To open a mower for service, one person hooks the fingers under the nose of its hinged cover and lifts with up to 200 N. The grip hangs from a level steel plate, 2 mm thick, through two 6.6 mm holes set 76 mm apart, with free space below; it meets rain, wet grass and bare hands. The yearly need is 100.

A few fingers and a 200 N pull need little more than a bent rod. Stainless 304 is chosen because hands would soon wear paint off, and the polished surface needs no coating.

The rod is 6 mm in diameter, so its ends take M6 threads without turning down. They rise 11 mm above the plate's underside, enough for the plate and a lock nut. That nut only keeps the grip from dropping. The lift pushes the legs upward, so a thin M6 nut on each leg, about 3 mm high, must bear against the plate from below, or the legs would slide up through the holes and trap the fingers. The thread therefore runs 16 mm from each end, to 5 mm below the plate's underside.

The bar's centre hangs 26 mm below the plate. That leaves 23 mm for the fingers and 70 mm between the legs, enough for three fingers. The bends have a 9 mm radius at the rod's centre line, gentle enough to form cold.

Taken as a beam loaded in the middle, the bar sees 200 × 76 / 4 = 3.8 N m. With a section modulus of 21 mm³ that is 180 MPa, below the steel's yield of about 210 MPa.

The model, in build123d:

```python
"""Handle. Origin between its legs, on the nose plate's underside."""

from build123d import *

HANDLE_W = 76
HANDLE_D = 6
HANDLE_DROP = 26
HANDLE_R = 9
HANDLE_THREAD = 11

half = HANDLE_W / 2
with BuildPart() as piece:
    with BuildLine(Plane.XZ) as path:
        FilletPolyline((-half, HANDLE_THREAD), (-half, -HANDLE_DROP), (half, -HANDLE_DROP), (half, HANDLE_THREAD), radius=HANDLE_R)
    with BuildSketch(Plane((-half, 0, HANDLE_THREAD))):
        Circle(HANDLE_D / 2)
    sweep(path=path.line)

result = piece.part
```
